A motor coupling turns inside a closed aluminium block. A fitter reaches its clamp screw through a port in the block's side, and this part closes the port in use.

Requirements:
- The port is 12 mm in diameter and 6 mm deep, then narrows to a 10 mm way that must stay clear.
- The part must keep fingers off the coupling; it need not seal.
- It sits flush with the block's surface.
- It stays in by itself under vibration, yet comes out with a small screwdriver and can go back several times.
- No load but its own weight.
- Quantity: 60 a year.

Sixty a year does not pay for a mould, so the plug is printed in PA12, which is tough enough to be pressed in more than once.

A printed cylinder would be too uncertain in size to grip all round. Only four narrow pads touch the bore. Between them the plug is relieved to 11.8 mm. Each pad has a rib that stands 0.15 mm beyond the bore's wall at the outer end and tapers away inward, so the plug starts easily and tightens over the last millimetres.

It is a cup 6 mm long, as deep as the port, with a 1.5 mm floor that lies flush outside. The wall is 2 mm thick and gives a little, but the ribs are highest beside the floor, which hardly does: there the ribs themselves flatten, mostly at the first pressing.

A notch 3 mm wide and 2.5 mm deep in the rim takes the screwdriver. It runs the full length, so it leaves a small opening: the plug keeps fingers out, but not dust.

CAD program (CadQuery, mm):

```python
"""Port plug."""

import cadquery as cq

UP = (True, True, False)
RIB_R = 1  # crush ribs: radius
PLUG_PLAY = 0.2
PLUG_RIB = 0.15
PRY_NOTCH = (2.5, 3)
PORT_D = 12
PORT_SEAT = 6
TIGHT = 0.08
CHAMFER = 0.4

d = PORT_D
length = PORT_SEAT
r = (d + TIGHT) / 2

plug = (
    cq.Workplane("XZ")
    .polyline(
        [
            (0, 0),
            (r, 0),
            (r, length - CHAMFER),
            (r - CHAMFER, length),
            (d / 2 - 2, length),
            (d / 2 - 2, 1.5),
            (0, 1.5),
        ]
    )
    .close()
    .revolve(360, (0, 0, 0), (0, 1, 0))
)

# relief between the pads
relief = (
    cq.Workplane("XY")
    .circle(d)
    .circle((d - PLUG_PLAY) / 2)
    .extrude(length)
    .cut(cq.Workplane("XY").box(2 * d, d / 6, length, centered=UP))
    .cut(cq.Workplane("XY").box(d / 6, 2 * d, length, centered=UP))
)
plug = plug.cut(relief)

# Tapered ribs along z, in the middles of the plug's four sides
u = d / 2 + PLUG_RIB - RIB_R
rib = cq.Solid.makeCone(RIB_R, RIB_R - 1.5 * PLUG_RIB, length - 0.5)
for point in [(u, 0, 0), (0, u, 0), (-u, 0, 0), (0, -u, 0)]:
    plug = plug.union(cq.Workplane(obj=rib).translate(point))

pry_notch = (
    cq.Workplane("XY")
    .box(2 * PRY_NOTCH[0], PRY_NOTCH[1], length, centered=UP)
    .translate((d / 2, 0, 0))
    .rotate((0, 0, 0), (0, 0, 1), 45)
)

result = plug.cut(pry_notch)
```
